- Joins a unicycle's saddle to its post and lets the rider change the saddle's tilt by at least 2 degrees either way.
- Origin: the post's axis; x points to the rear.
- Post: vertical steel tube, 20 mm outside diameter, permanently joined to this part.
- Saddle base: its underside bulges down on a curve of 238.5 mm radius, lowest at the post, with the centre above.
- Four M6 bolts hang from the base at x = ±28 mm and 11 mm either side. Each has a spacer, 20 mm across and 2 mm thick, under the base.
- The base's downturned edges leave a width of 47 mm at the narrowest place beside this part.
- Load: 1,000 N down on the saddle, 65 mm behind the post with the saddle fully back.
- Outdoors; 20,000 a year.

Tilting the saddle means sliding its curved base round its own centre, so the plate is pressed to a concentric curve and the bolts run in slots. No hinge is needed. Each slot is 7 mm wide with 18 mm between its end centres, which gives 2.2 degrees either way.

With the saddle fully back, its rear bolts press down with about 1,500 N, 37 mm behind the post. Where the slots narrow the plate, that gives about 215 MPa at 5 mm thick. A 4 mm plate would see some 335 MPa, almost the yield of S355.

The outline is 98 x 45 mm, leaving about 8 mm of steel outside the slots and fitting between the base's edges. The 20.3 mm post hole is countersunk to 25 mm on top, so the upper weld can lie flush under the saddle. The plate is blanked, pressed and countersunk, then painted once it is on the post.

The part in CadQuery (millimetres):

```python
"""Mounting plate."""

from math import hypot
import cadquery as cq

POST_D = 20
SADDLE_R = 260
BASE_T = 2.5
BASE_TOP = 24
MOUNT_L, MOUNT_W, MOUNT_T, MOUNT_CORNER_R = 98, 45, 5, 14
MOUNT_HOLE, MOUNT_SINK_D = POST_D + 0.3, 25  # the post's top weld lies in the countersink
SADDLE_BOLTS = (60, 22)
SLOT_W = 7
SLOT_TRAVEL = 9
SPACER = (10.5, 20, 2)
MOUNT_R = hypot(SADDLE_R - BASE_TOP + BASE_T + SPACER[2], SPACER[1] / 2)
MOUNT_TOP = SADDLE_R - MOUNT_R

# a ring about the saddle's axis, as thick as the plate
ring = (
    cq.Workplane("XZ", origin=(0, 0, SADDLE_R))
    .circle(MOUNT_R + MOUNT_T)
    .circle(MOUNT_R)
    .extrude(SADDLE_R / 2, both=True)
)

plate = (
    cq.Workplane("XY")
    .rect(MOUNT_L, MOUNT_W)
    .extrude(2 * BASE_TOP)
    .edges("|Z")
    .fillet(MOUNT_CORNER_R)
    .rarray(SADDLE_BOLTS[0] * (MOUNT_R + MOUNT_T / 2) / SADDLE_R, SADDLE_BOLTS[1], 2, 2)
    .slot2D(2 * SLOT_TRAVEL + SLOT_W, SLOT_W)
    .cutThruAll()
    .intersect(ring)
    .copyWorkplane(cq.Workplane("XY", origin=(0, 0, MOUNT_TOP + 1)))
    .cskHole(MOUNT_HOLE, MOUNT_SINK_D + 2, 90, depth=2 * MOUNT_T)
)

result = plate
```
